At each end of its stroke, a valve actuator is stopped by a cam that pushes a microswitch's roller lever. Both ends should use one design, so we need 4,000 a year.

The cam sits on a brass sleeve of 9.8 mm diameter, which turns 296° for 88 mm of stem travel. The fitter turns it on the sleeve until its switch trips, and locks it there, working from the side.

Measured from the sleeve's axis, the near side of the free roller is at 20.1 mm. The switch trips at about 22.3 mm, and the lever's travel ends at 23.1 mm. The roller is 4.8 mm in diameter. The motor coasts a little after the switch trips, which must stay tripped. At the stroke's other end the roller must be free.

Along the sleeve there are 7.7 mm on one side of the roller's mid-plane and 3.4 mm on the other. One cam is mounted upside down. Loads are slight, and the case is dry here.

The roller leaves a narrow band to work in. A base radius of 20 mm just clears it when free. A lobe of 22.7 mm passes the trip point by 0.4 mm and stops 0.4 mm short of the lever's limit.

The lobe's top spans 16°, which is 16 × 88 / 296 = 4.8 mm of stem travel, so the switch stays tripped while the motor coasts. A 15° ramp on each side lifts the roller gently. The whole lobe takes 46° and is clear of the roller at the other end of the stroke. Being symmetrical, it works either way up.

A set screw locks the cam at any angle. A metal thread lets it be tightened firmly, and with 4,000 a year die-cast A380 gives thread boss and cam profile in one piece. The screw lies a quarter turn from the lobe, where a key reaches it while the lobe is on its switch.

The disc is 3 mm thick and the hub 6 mm high, all on one side, to fit the room. The bore has slight draft, from 9.94 to 10.12 mm.

The model, in CadQuery:

```python
"""Limit cam."""

from math import cos, radians, sin, sqrt
import cadquery as cq

DRAFT = 1.1
COUNT_T = 3
SLEEVE_D = 10
CAM_R = 20
LOBE_R = 22.7
LOBE_DWELL = 8
LOBE_RAMP = 15
CAM_HUB = 6


def polar(r, angle):
    return r * cos(radians(angle)), r * sin(radians(angle))


HUB_SCREW = (0, SLEEVE_D / 2 + 6.2, COUNT_T + CAM_HUB / 2)


def screw_hub():
    """The set screw lies a quarter turn from the lobe, where a key reaches it while the lobe is on its switch."""
    hub_r = SLEEVE_D / 2 + 3
    pad_x = 6 / 2
    pad_y = sqrt(hub_r**2 - pad_x**2)
    return (
        cq.Workplane("XY", origin=(0, 0, COUNT_T))
        .moveTo(pad_x, HUB_SCREW[1])
        .lineTo(-pad_x, HUB_SCREW[1])
        .lineTo(-pad_x, pad_y)
        .threePointArc((0, -hub_r), (pad_x, pad_y))
        .close()
        .extrude(CAM_HUB, taper=DRAFT)
    )


def cam_casting():
    cam = (
        cq.Workplane("XY")
        .moveTo(*polar(LOBE_R, -LOBE_DWELL))
        .threePointArc((LOBE_R, 0), polar(LOBE_R, LOBE_DWELL))
        .lineTo(*polar(CAM_R, LOBE_DWELL + LOBE_RAMP))
        .threePointArc((-CAM_R, 0), polar(CAM_R, -LOBE_DWELL - LOBE_RAMP))
        .close()
        .extrude(COUNT_T)
    )
    bore = (
        cq.Workplane("XZ")
        .polyline([
            (0, 0),
            (SLEEVE_D / 2 - 0.03, 0),
            (SLEEVE_D / 2 + 0.06, COUNT_T + CAM_HUB),
            (0, COUNT_T + CAM_HUB),
        ])
        .close()
        .revolve(360, (0, 0, 0), (0, 1, 0))
    )
    return cam.union(screw_hub()).cut(bore)


blank = cam_casting()

screw_hole = cq.Workplane("XZ", origin=HUB_SCREW).circle(3 / 2).extrude(8)

result = blank.cut(screw_hole)
```
